Behind the main spar of a light aeroplane, this piece ties the tail boom to the wing's two rear spars and carries on the wing's shape round the boom. From the main spar's centre: the 12 mm rear spars lie 250 mm behind and 17 mm below, starting 44 mm either side of the middle, and each is held from above by a 20 × 40 mm clamp centred at 56 mm with two M4 screws 26 mm apart; the boom's axis passes 3.3 mm below at that place, rising 2° aft relative to the wing, and the boom tapers from 80 mm at 173 mm behind to 77.7 mm at 364 mm. The flat underside lies 32 mm below, ribs stand 68 mm either side, a 57 N tail load acts 2.04 m behind, the wing lifts off for transport, and two are needed a year.

The main spar is round and can't hold the boom level, so this piece does. The tail load gives 57 × 2.04 / 0.25 = 465 N here, about 233 N at each rear spar and 116 N at each screw when it pushes the tail down.

A wing section that merges into a tapered tube is awkward to machine or mould for two a year. I sinter it from PA12. It is 135 mm wide, half a millimetre clear of each rib, and its skin is about 1.4 mm thick.

The boom is bonded in a tapered sleeve with 0.3 mm of play on the diameter. The sleeve's wall thins from about 2 mm at the front to 1 mm at the rear. Under each rear spar stands a solid block, 30 mm wide and 14 mm high, with a half-round seat. It has 5 mm holes, 10.5 mm deep, for M4 threaded inserts, since the clamps are opened again and again. The skin above is cut away so that spar and clamp go in from the top.

CAD program (build123d, mm):

```python
"""Rear saddle."""

import math
from collections import namedtuple
from build123d import *

Panel = namedtuple("Panel", "foil nose root tip length")  # section, y of the leading edge, chord at both ends, length along x
Tube = namedtuple("Tube", "d bore")
Gear = namedtuple("Gear", "wheel tyre rim hub bearing axle arm leg spigot pin")
PLAY = 0.3
WING_FOIL = [(100, -6.4, 0), (61, 4.05, 140), (40, 6.4, 160), (20, 6.4, 52), (9, 4.1, 36), (2.6, 1, 12), (0, -1.4, 2.7), (0, -4.8, 2.4), (7, -6.4, 42), (100, -6.4, 0)]  # flat-bottomed, 13% thick
CHORD = 500
NOSE_Y = 130  # leading edge ahead of the spar
INCIDENCE = 2
ROOT_X = 68
BREAK_X = 2745
CENTRE = Panel(WING_FOIL, NOSE_Y, CHORD, CHORD, BREAK_X)
EDGE_CUT = 7
REAR_SPAR = Tube(12, 10)
REAR_SPAR_AT, REAR_SPAR_X = (-250, -17), 44
FILM_T = 0.125
FILM_OFF = 0.05
SKIN = FILM_OFF + FILM_T
WALL = 1.2
MAIN_GEAR = Gear(wheel=90, tyre=19, rim=66, hub=14, bearing=(5, 16, 5), axle=5, arm=4, leg=Tube(20, 18), spigot=24, pin=4)  # bearings 625
LEG_Y = 135
LEG_DROP = 387
SPAR_Z = MAIN_GEAR.wheel / 2 + LEG_DROP * math.cos(math.radians(INCIDENCE)) - LEG_Y * math.sin(math.radians(INCIDENCE))
BOOM_Z = SPAR_Z - 12
BOOM_TO = -1845
BOOM_D = 80
BOOM_END_D = 60
SADDLE_SPLIT = -172
SADDLE_WALL = 2.2
SLIT = 0.4
SADDLE_HALF = ROOT_X - 0.5
CLAMP, CLAMP_X, CLAMP_SCREWS = (20, 40, 9), 56, 26  # rear spar clamp
UP = (Align.CENTER, Align.CENTER, Align.MIN)
AHEAD = (Align.MIN, Align.CENTER)
ALONG_X = Rot(0, 90, 0)
ALONG_Y = Rot(-90, 0, 0)
FAR = 1000


def chord(panel, x):
    return panel.root + (panel.tip - panel.root) * x / panel.length


def spot(panel, x, u, v=0):
    """The point at x that lies u per cent of the chord behind the nose and v above the spar."""
    return Vector(x, panel.nose - u * chord(panel, x) / 100, v * chord(panel, x) / 100)


def corners(panel, x, off=0):
    """The section's corners as (y, z), moved outward by off."""
    points = [Vector(*tuple(spot(panel, x, u, v))[1:]) for u, v, _ in panel.foil]
    normals = [Vector(a.Y - b.Y, b.X - a.X).normalized() for a, b in zip(points, points[1:])]
    return [p + (m + n) * (off / (1 + m.dot(n))) for p, m, n in zip(points, normals[:1] + normals, normals + normals[-1:])]


def curve(panel, x, off, start, end):
    """The flats and arcs of a section between two of its places."""
    points = corners(panel, x, off)
    ways = [(b - a).normalized() for a, b in zip(points, points[1:])]
    last, finish = (points[k] + (points[k + 1] - points[k]) * share + ways[k] * more for k, share, more in (start, end))
    edges = []
    for k in range(start[0] + 1, end[0] + 1):
        reach = (panel.foil[k][2] * panel.tip / 100 + off) * math.tan(math.radians(ways[k - 1].get_angle(ways[k])) / 2)
        a, b = points[k] - ways[k - 1] * reach, points[k] + ways[k] * reach
        edges += [Edge.make_line(last, a), Edge.make_tangent_arc(a, ways[k - 1], b)]
        last = b
    return edges + [Edge.make_line(last, finish)]


def section(panel, x=0, off=0):
    cut = EDGE_CUT + 10 * max(-off, 0)
    edges = curve(panel, x, off, (0, 0, cut), (len(panel.foil) - 2, 1, -cut))
    return Face(Wire(edges + [Edge.make_line(edges[-1] @ 1, edges[0] @ 0)]))


def sweep_angle(panel):
    return math.atan((panel.root - panel.tip) / panel.length)


def ahead_of_edge(panel, x, distance):
    return spot(panel, x, 100).Y + distance / math.cos(sweep_angle(panel))


def mirrored(place):
    """The place on the left side, for a piece that is mirrored or symmetric about its own YZ plane."""
    p = Plane(place)
    return Plane((-p.origin.X, p.origin.Y, p.origin.Z), (p.x_dir.X, -p.x_dir.Y, -p.x_dir.Z), (-p.z_dir.X, p.z_dir.Y, p.z_dir.Z)).location


def both(*places):
    """The places on the right, then those on the left."""
    return [*places, *map(mirrored, places)]


def boom_radius(y):
    """The tail boom is parallel ahead of SADDLE_SPLIT and tapers behind it."""
    return (BOOM_D + (BOOM_END_D - BOOM_D) * min(y - SADDLE_SPLIT, 0) / (BOOM_TO - SADDLE_SPLIT)) / 2


FLOOR = spot(CENTRE, 0, *WING_FOIL[0][:2]).Z - SKIN  # the wing's underside
WING = Pos(0, 0, SPAR_Z) * Rot(INCIDENCE, 0, 0)
BOOM = Pos(0, 0, BOOM_Z)
BOOM_IN_WING = WING.inverse() * BOOM * ALONG_Y


def spun(profile):
    """A body of revolution about z through (r, z); (r, z, radius) is reached by an arc."""
    with BuildPart() as part:
        with BuildSketch(Plane.XZ):
            with BuildLine():
                for a, b in zip(profile, profile[1:] + profile[:1]):
                    RadiusArc(a[:2], b[:2], b[2]) if len(b) > 2 else Line(a[:2], b)
            make_face()
        revolve(axis=Axis.Z)
    return part.part


def wing_block(panel, half, off, front=FAR, back=-FAR):
    """A length of a panel's section, between two places along the chord."""
    with BuildPart() as part:
        with BuildSketch(Plane.YZ):
            add(section(panel, 0, off))
            with Locations((back, 0)):
                Rectangle(front - back, FAR, align=AHEAD, mode=Mode.INTERSECT)
        extrude(amount=half, both=True)
    return part.part


CLAMP_PLACE = Pos(CLAMP_X, *REAR_SPAR_AT)
CLAMP_HOLES = [(0, side * CLAMP_SCREWS / 2) for side in (-1, 1)]

half, back = SADDLE_HALF, ahead_of_edge(CENTRE, 0, EDGE_CUT - 1)
front = SADDLE_SPLIT - 1
with BuildPart() as part:
    add(wing_block(CENTRE, half, SKIN, front=front - 0.5))
    add(wing_block(CENTRE, half, -WALL), mode=Mode.SUBTRACT)
    with Locations(*both(Pos(half, REAR_SPAR_AT[0], FLOOR + 0.5) * Pos(-15, 0))):
        Box(30, CLAMP[1] + 3, REAR_SPAR_AT[1] - SLIT - FLOOR - 0.5, align=UP)
    with Locations(BOOM_IN_WING):
        add(spun([(0, back), (boom_radius(back) + WALL, back), (boom_radius(front) + SADDLE_WALL, front), (0, front)]))
        add(spun([(0, back - 9), (boom_radius(back - 9) + PLAY / 2, back - 9), (boom_radius(front + 1) + PLAY / 2, front + 1), (0, front + 1)]), mode=Mode.SUBTRACT)
    with Locations(*both(CLAMP_PLACE)):
        with Locations(ALONG_X):
            Cylinder(REAR_SPAR.d / 2, 2 * (CLAMP_X - REAR_SPAR_X) + 1, mode=Mode.SUBTRACT)
        with Locations((0, 0, -SLIT)):
            Box(2 * (CLAMP_X - REAR_SPAR_X) + 1, CLAMP[1] + 1, FAR, align=UP, mode=Mode.SUBTRACT)
            with Locations(*CLAMP_HOLES):
                Hole(2.5, 10.5)

result = part.part
```
